A cable chain lies in a sheet tray along the outside of a machine, low above the floor. Three brackets hold the tray off the bed's posts. Distances run outward from the post's outer face, heights from the tray's underside.

- Post: 100 mm square steel tube, which can be welded.
- Tray: 150 wide, centred at 203, held from above by two M6 x 12 screws at 142 and 264 through its 2 mm floor.
- Between post and tray, at 108 to 110, the bracket passes a cladding sheet through an opening 46 wide, which reaches from 3 above to 23 below the tray's underside.
- Chain, cables and tray weigh about 20 kg together, but people will step on the tray: allow 1000 N on its outer edge over one bracket.
- 600 pieces are needed each year, for an indoor workshop.

A foot on the tray's edge governs this part, not the cables. With 1000 N at 278 mm from the post, the moment at the root is 278 N m. A flat bar of 40 x 20 mm (2667 mm³) takes it at 104 MPa, under half the yield of S235. At 12 mm thick the same bar would reach 290 MPa and bend for good.

The bar also passes the cladding's opening with 3 mm to spare all round, so the sheet can be hung over it after painting.

It is sawn to 278 mm, flush with the tray's outer side, and welded to the post. Two blind M6 threads, 12 mm deep, take the tray's screws from above. They lie 122 mm apart, close to the tray's sides.

CAD program (CadQuery, mm):

```python
"""Tray arm. x = 0 is the tray's middle, 203 out from the post's face; z = 0 is the tray's underside."""

import cadquery as cq

PITCH = {3: 0.5, 4: 0.7, 5: 0.8, 6: 1, 8: 1.25, 10: 1.5, 20: 2.5}
GANTRY_Y = 990
POST = 100
LOW_TUBE_X = 955
Y_CHAIN = (30, 185, (1208, 2550, 361), (1208, GANTRY_Y + 460, 731))  # the cable chain's links, bend radius, fixed pivot, moving pivot
Y_CHAIN_X = Y_CHAIN[2][0]
Y_TRAY_W = 150
TRAY_HOLES = 122
TRAY_ARM = (40, 20)

M = 6
DEPTH = 12
POST_FACE = LOW_TUBE_X + POST / 2 - Y_CHAIN_X

arm = (
    cq.Workplane("XY", origin=(POST_FACE, 0, -TRAY_ARM[1]))
    .box(Y_TRAY_W / 2 - POST_FACE, TRAY_ARM[0], TRAY_ARM[1], centered=(False, True, False))
    .faces(">Z")
    .workplane(origin=(0, 0, 0))
    .rarray(TRAY_HOLES, 1, 2, 1)
    .hole(M, DEPTH)
    # the tapping drill runs on past the thread
    .rarray(TRAY_HOLES, 1, 2, 1)
    .hole(M - PITCH[M], DEPTH + 3 * PITCH[M])
)

result = arm
```
